- Grip surface of a prosthetic thumb.
- Datum: the thumb's tip joint; x forward to the fingers, z up to the tip.
- It sits on a rigid nylon core, stepped in side view through (x, z) = (14.4, 14), (13.4, 27.6) and (9, 30.4), and flat across the thumb. From the first point a ledge runs forward to the thumb's face, under the pad's lower end; from the last the core rises straight up behind the pad, as a lip that ends at about z = 33. The finished thumb ends at about z = 33.
- Key grip: its front presses a key against the index finger's side, around z = 21.
- Fingertip grip: two fingertips, each about 11.5 mm wide with some 10 mm between them, meet it near the tip. Their faces come from 57° above the forward direction.
- Force: 11 N in normal use, 19 N at most.
- Skin grease, dust and constant rubbing; a prosthetist replaces it when worn.
- 150 a year plus spares.

Two grips meet this pad from different directions, so it has two working faces. The front follows the thumb's curve, with about 2.4 mm of rubber over the core for the key. Near the tip I cut a flat at 57°, square to the two fingertips, so they press on a face and not on a crown.

With 10 mm between the fingertips, a thumb no wider than a finger would hardly touch either. The pad swells to 21 mm and overlaps each by about 5 mm.

About 2.3 mm of rubber also lies under the flat, and the pad reaches back over a step in the core's end, as far as the lip. That step keeps it from being pushed down the thumb, so the adhesive need not carry that load alone and can be one that peels for replacement.

NBR withstands skin grease. Compression moulding suits a thick, simple piece in these numbers.

CAD program (CadQuery, mm):

```python
"""Thumb pad. Its front holds a key against the index finger's side; its pulp meets the pulps of the index and middle fingers."""

import math
import cadquery as cq

THUMB_TIP_ROWS = [  # upright, from the tip joint; its breadth spans two fingertips
    (2, -1, 17, -7.2, 7.2, 4, 4, 0, 0),
    (9, 0, 17.6, -8, 8, 4, 4, 0, 0),
    (18, 3, 16.6, -9.8, 9.8, 3, 3, 0, 0),
    (27, 5.6, 15.8, -10.5, 10.5, 3, 3, 0, 0),
    (30.5, 6.4, 15.1, -10, 10, 3, 3, 0, 0),
    (32.5, 8.1, 13.3, -8.8, 8.8, 3, 3, 0, 0),
    (33.4, 9.9, 11.5, -7, 7, 3, 3, 0, 0),
]
THUMB_PAD_SEAT = [(28, 10), (14.4, 14), (13.4, 27.6), (9, 30.4), (9, 44), (28, 44)]
THUMB_PULP = (12.4, 31)
THUMB_PULP_ANGLE = 57
FAR = 60  # past the outside of the pad


def polar(r, angle):
    return r * math.cos(math.radians(angle)), r * math.sin(math.radians(angle))


def section(z, x0, x1, y0, y1, n_back, n_front, mid, tilt, count=40):
    """A closed curve across z. Fullness 2 is an ellipse, 6 nearly square."""
    fine = []
    for k in range(721):
        c, s = polar(1, 90 + k / 2)
        n, high = (n_front, y1 - mid) if s > 0 else (n_back, y0 - mid)
        fine.append(cq.Vector((x0 + x1) / 2 + (x1 - x0) / 2 * math.copysign(abs(round(c, 9)) ** (2 / n), c), mid + high * abs(s) ** (2 / n)))
    run = [0]
    for a, b in zip(fine, fine[1:]):
        run.append(run[-1] + (b - a).Length)
    points, i = [], 0
    for k in range(count):
        s = run[-1] * k / count
        while run[i + 1] <= s:
            i += 1
        points.append(fine[i] + (fine[i + 1] - fine[i]) * ((s - run[i]) / (run[i + 1] - run[i])))
    slope = math.tan(math.radians(tilt))
    curve = cq.Edge.makeSpline([cq.Vector(p.x, p.y, z - slope * p.x) for p in points], periodic=True, parameters=list(range(count + 1)))
    return cq.Wire.assembleEdges([curve])


def even(rows, count):
    """Rows at even steps, on curves that pass through the given ones without overshoot."""
    steps = [math.hypot(b[0] - a[0], max(abs(v - u) for u, v in zip(a[1:5], b[1:5]))) for a, b in zip(rows, rows[1:])]
    rates = [[(v - u) / h for u, v in zip(a, b)] for a, b, h in zip(rows, rows[1:], steps)]
    slopes = [rates[0], *([2 * p * q / (p + q) if p * q > 0 else 0 for p, q in zip(a, b)] for a, b in zip(rates, rates[1:])), rates[-1]]
    for i in range(count):
        s, k = i * sum(steps) / (count - 1), 0
        while k < len(steps) - 1 and s > steps[k]:
            s, k = s - steps[k], k + 1
        t, h = s / steps[k], steps[k]
        yield [(1 + 2 * t) * (1 - t) ** 2 * a + t * (1 - t) ** 2 * h * p + t * t * (3 - 2 * t) * b + t * t * (t - 1) * h * q for a, b, p, q in zip(rows[k], rows[k + 1], slopes[k], slopes[k + 1])]


def body(rows, count=22, points=28):
    return cq.Solid.makeLoft([section(*row, points) for row in even(rows, count)])


def beyond(point, angle):
    """What lies past a point (x, z), on the side that the angle points to."""
    x, z = point
    return (
        cq.Workplane("XZ", origin=(x, 0, z))
        .transformed(rotate=(0, 0, angle))
        .center(10, 0)
        .rect(20, 40)
        .extrude(FAR, both=True)
    )


seat = cq.Workplane("XZ").polyline(THUMB_PAD_SEAT).close().extrude(FAR, both=True)

result = (
    cq.Workplane(obj=body(THUMB_TIP_ROWS, 26))
    .intersect(seat)
    .cut(beyond(THUMB_PULP, THUMB_PULP_ANGLE))
)
```
